This compound gear turns on a 1.2 mm steel pin that stands on a fixed post. Call the post's top z 0.

The post is 3 mm across down to z −2, widens to 4.6 mm at z −2.8, and continues below. The gear has to reach down round it, because its driver sits low: 11 teeth, module 0.25, shift +0.6, 4,200 rpm, from z −4.25 to −2. Another wheel turns just under z −4.25. Higher up, our gear drives 30 teeth of module 0.35, shift +0.08, from z 1.95 to 5.05. Both neighbours share an axis 7.2 mm away; between them on that axis is a pinion 7.3 mm across, from z −1.95 to 1.95. A fixed boss ends the room at z 5.15.

Speeds: about 1,030 rpm here, 343 rpm next. Stall torque 57 mN m, 20° teeth, greased, 200,000 a year.

The wheel must run 3 mm below the pin's foot, so the gear is a bell: wheel at the rim, hollow hub over the post, pinion on top. The speeds give 45 teeth at module 0.25 and 10 at 0.35.

The hub has little room. The neighbouring 7.3 mm pinion comes within 3.55 mm of the axis, so the hub is 6.6 mm across and clears it by 0.25 mm. Inside, the hollow follows the post at the same gap, which leaves the hub a wall of 1.15 mm just above the wheel.

Acetal, moulded in one piece, makes this shape without joints. Both tooth rings are in one mould half; the other forms the hollow and the bore. The pinion's teeth take 32 N at stall, so they are shifted by +0.55 for thick roots.

The bore is 1.23 mm and 5 mm long. It has to steady a wheel that hangs below it. The wheel's face is 1.5 mm, with gate marks sunk in three wells underneath.

The model, in CadQuery:

```python
"""Second gear. Its z = 0 is the underside of the wheel, 3.85 mm below the post's top; the height constants put the post's top at 21."""

from math import acos, cos, pi, radians, sin, tan
import cadquery as cq

DRAFT = 0.5
EDGE = 0.2  # radius of the moulded edges
LEAD_IN = 0.3
# module, teeth, shift, tip, root, foot: the last three are diameters; the round root ends at the foot
WHEEL_2 = (0.25, 45, 0.28, 11.84, 10.8, 11)
PINION_2 = (0.35, 10, 0.55, 4.5, 3.04, 3.32)
PRESSURE_ANGLE, BACKLASH = 20, 0.02  # the backlash comes off the teeth of each gear
DECK_Z, DECK_T, PAD_H = 14.6, 1, 0.2
DECK_TOP = DECK_Z + DECK_T
WHEEL_1_FACE, WHEEL_2_FACE, OUTPUT_FACE, WHEEL_3_FACE = 0.9, 1.5, 3.5, 3.1
THRUST_GAP = 0.05  # under each compound gear
WHEEL_GAP = 0.4
PAD_Z = DECK_TOP + PAD_H
GEAR_1_Z = PAD_Z + THRUST_GAP
GEAR_2_Z = GEAR_1_Z + WHEEL_1_FACE + WHEEL_GAP
OUTPUT_Z = GEAR_2_Z + WHEEL_2_FACE + WHEEL_GAP
WHEEL_3_Z = OUTPUT_Z + OUTPUT_FACE + WHEEL_GAP
GEAR_TOP = WHEEL_3_Z + WHEEL_3_FACE
GEAR_2_H = GEAR_TOP - GEAR_2_Z
BELL_D, BELL_GAP = 6.6, 0.25  # the hollow hub covers the post, here called the bridge
WELL_D = 1.4
WELL_H = 0.2
WELLS = 3
WELL_2_R = 4
PIN_D = 1.2
PIN_BOSS_D = 3
GEAR_BORE = PIN_D + 0.03  # running fit, moulded on a ground core pin, +-0.01
BRIDGE_D = 4.6
BRIDGE_EAVE = 18.2
BRIDGE_TOP = 21
SLOPE = tan(radians(DRAFT))


def polar(r, angle):
    return (r * cos(angle), r * sin(angle))


def gear_outline(gear, z=0):
    """Involute teeth with round roots, at height z. A gap faces -x."""
    module, teeth, shift, tip_d, root_d, foot_d = gear
    alpha, pitch = radians(PRESSURE_ANGLE), 2 * pi / teeth
    base, root, foot, tip = module * teeth / 2 * cos(alpha), root_d / 2, foot_d / 2, tip_d / 2
    at_base = (pi / 2 + 2 * shift * tan(alpha) - BACKLASH / module) / teeth + tan(alpha) - alpha
    flank = [(r, at_base - tan(acos(base / r)) + acos(base / r)) for r in (foot, (foot + tip) / 2, tip)]
    outline = cq.Workplane("XY", origin=(0, 0, z)).moveTo(*polar(foot, pi + pitch / 2 - flank[0][1]))
    for k in range(teeth):
        a = k * pitch + pi + pitch / 2
        rising, falling = ([polar(r, a + side * half) for r, half in flank] for side in (-1, 1))
        outline = (
            outline.threePointArc(rising[1], rising[2])
            .lineTo(*falling[2])
            .threePointArc(falling[1], falling[0])
            .threePointArc(polar(root, a + pitch / 2), polar(foot, a + pitch - flank[0][1]))
        )
    return outline.close()


def bridge_profile(foot, gap, rise):
    """Half the outline of the post from height foot up, wider by gap and taller by rise."""
    r, boss_r, eave = BRIDGE_D / 2 + gap, PIN_BOSS_D / 2 + gap, BRIDGE_EAVE + rise
    return [(0, foot), (r, foot), (r, eave), (boss_r, eave + r - boss_r), (boss_r, BRIDGE_TOP + rise), (0, BRIDGE_TOP + rise)]


def turned(profile, z=0):
    """A half outline of (radius, height) points, turned about the z axis and moved up by z."""
    return cq.Workplane("XZ", origin=(0, 0, z)).polyline(profile).close().revolve(360, (0, 0, 0), (0, 1, 0))


def pin_bore(mouth, end):
    """The running bore of a compound gear. Its one lead-in is at the mouth, where the pin enters, so the core pin draws out."""
    r = GEAR_BORE / 2
    return turned([(0, mouth), (r + EDGE / 2, mouth), (r, mouth + LEAD_IN), (r, end), (0, end)])


bell_top, thrust = WHEEL_3_Z - WHEEL_GAP - GEAR_2_Z, BRIDGE_TOP + THRUST_GAP - GEAR_2_Z
bell_top_r = BELL_D / 2 - SLOPE * (bell_top - WHEEL_2_FACE)

wheel = gear_outline(WHEEL_2).extrude(WHEEL_2_FACE)
bell = (
    turned([(0, WHEEL_2_FACE), (BELL_D / 2, WHEEL_2_FACE), (bell_top_r, bell_top), (0, bell_top)])
    .faces(">Z")
    .edges()
    .fillet(LEAD_IN)
)
hollow = turned(bridge_profile(GEAR_2_Z, BELL_GAP, THRUST_GAP), -GEAR_2_Z).faces(">Z").edges().fillet(EDGE)
pinion = gear_outline(PINION_2, bell_top).extrude(GEAR_2_H - bell_top)

well = cq.Solid.makeCone(WELL_D / 2, WELL_D / 2 - WELL_H, WELL_H)
wells = cq.Workplane("XY").polarArray(WELL_2_R, 0, 360, WELLS).eachpoint(lambda loc: well.moved(loc))

result = wheel.union(bell).cut(hollow).union(pinion).cut(pin_bore(thrust, GEAR_2_H)).cut(wells)
```
